A thumb works this lever to trim a cable tie. Datum: its pivot pin on the upper handle; x toward the grip, parallel to the handle's flat back, z up, mm.

The upper handle is 21 wide. Its back is flat at z = 9.2 ahead of the pivot and rises to a crest at (16, 13.9); the lever may use both as its stops. The lower handle's nose, also 21 wide, lies below and must fit between whatever reaches past it. A roller, 7 in diameter and 21 long, on a second pin, rests at (5.1, -13.4) and has to push a blade 5 mm forward against 345 N. Both pins have 4.8 shanks and 3.9 tails, fixed in the lever's far side. The thumb presses about 60 from the pivot and may give 120 N at most. Used outdoors and in vans; 20,000 a year.

The lever must reach down both sides of two handles and still offer the thumb a smooth back. A saddle of 1.5 mm S355 does that in one piece. It is blanked, formed, trimmed and pierced, then powder coated with its four pin holes plugged: 0.07 mm of powder on the wall would shrink a 4 mm hole to 3.86 mm, too small for the 3.9 mm tail. Its cheeks stand 21.8 mm apart inside, 0.4 mm clear a side, which makes it 24.8 mm wide.

The roller's place sets a 14.3 mm arm, so the thumb needs 345 x 14.3 / 60 = 82 N before friction. The 5 mm stroke takes about 21° of swing.

The roof's inside is 13.8 mm above the pivot. Its front edge, 10.3 mm ahead, rests on the flat back and holds the lever raised 21°; at the end of the stroke the roof lands on the crest.

Toward the thumb the cheeks taper away and the outside radius grows from 5.5 to 9 mm. Holes are 5 mm in the near cheek and 4 mm in the far one, so shouldered pins seat there.

The part in CadQuery (millimetres):

```python
"""Cutter lever: origin on the pivot pin, x along the lever's own back, z up. At rest the thumb end is raised 21 degrees from this, about the pivot."""

import math

import cadquery as cq

SHEET = 1.5
SIDE_PLAY = 0.4
LOWER_W = 21
LEVER_W = LOWER_W + 2 * (SIDE_PLAY + SHEET)
PIN_HOLE = 5
PIN_STEP = 1  # the hole in which a rivet's tail is set is so much smaller
LEVER_BACK, LEVER_FRONT, LEVER_TIP = 15.3, -10.3, 71.5
LEVER_SIDE = [(LEVER_FRONT, 20, 0), (LEVER_FRONT, -18.5, 1), (5.5, -23, 1.5), (25.8, 0.8, 7), (41, 3.3, 30), (52, 6.6, 40),
              (LEVER_TIP, 11, 3), (LEVER_TIP, 14.8, 1.5), (66, 20, 0)]
LEVER_CROWN = [(-20, 5.5), (32, 5.5), (46, 9), (80, 9)]  # x and outside radius: the back rounds off toward the thumb
DRIVE_ARM = 14.3  # from the lever pin to the drive pin


def outline(plane, rows):
    """A closed outline through rows of x, y and corner radius; the first corner is sharp."""
    points = [cq.Vector(x, y) for x, y, _ in rows]
    shape = plane.moveTo(*rows[0][:2])
    for i in range(1, len(rows)):
        corner, radius = points[i], rows[i][2]
        if not radius:
            shape = shape.lineTo(corner.x, corner.y)
            continue
        back = (points[i - 1] - corner).normalized()
        ahead = (points[(i + 1) % len(rows)] - corner).normalized()
        half = back.getAngle(ahead) / 2
        start = corner + back * (radius / math.tan(half))
        end = corner + ahead * (radius / math.tan(half))
        middle = corner + (back + ahead).normalized() * (radius / math.sin(half) - radius)
        shape = shape.lineTo(start.x, start.y).threePointArc(middle, end)
    return shape.close()


def lever_form(inset):
    """The room within the lever's outside (inset 0) or inside (inset SHEET)."""
    half, top = LEVER_W / 2 - inset, LEVER_BACK - inset
    form = cq.Workplane("YZ")
    for x, radius in LEVER_CROWN:
        form = outline(
            form.copyWorkplane(cq.Workplane("YZ", origin=(x, 0, 0))),
            [(-half, -35, 0), (half, -35, 0), (half, top, radius - inset), (-half, top, radius - inset)],
        )
    return form.loft(ruled=True)


lever = (
    lever_form(0)
    .cut(lever_form(SHEET))
    .intersect(outline(cq.Workplane("XZ"), LEVER_SIDE).extrude(LEVER_W, both=True))
)
for side, step in ((1, 0), (-1, PIN_STEP)):
    lever = lever.cut(
        cq.Workplane("XZ")
        .pushPoints([(0, 0), (0, -DRIVE_ARM)])
        .circle((PIN_HOLE - step) / 2)
        .extrude(side * LEVER_W)
    )

result = lever
```
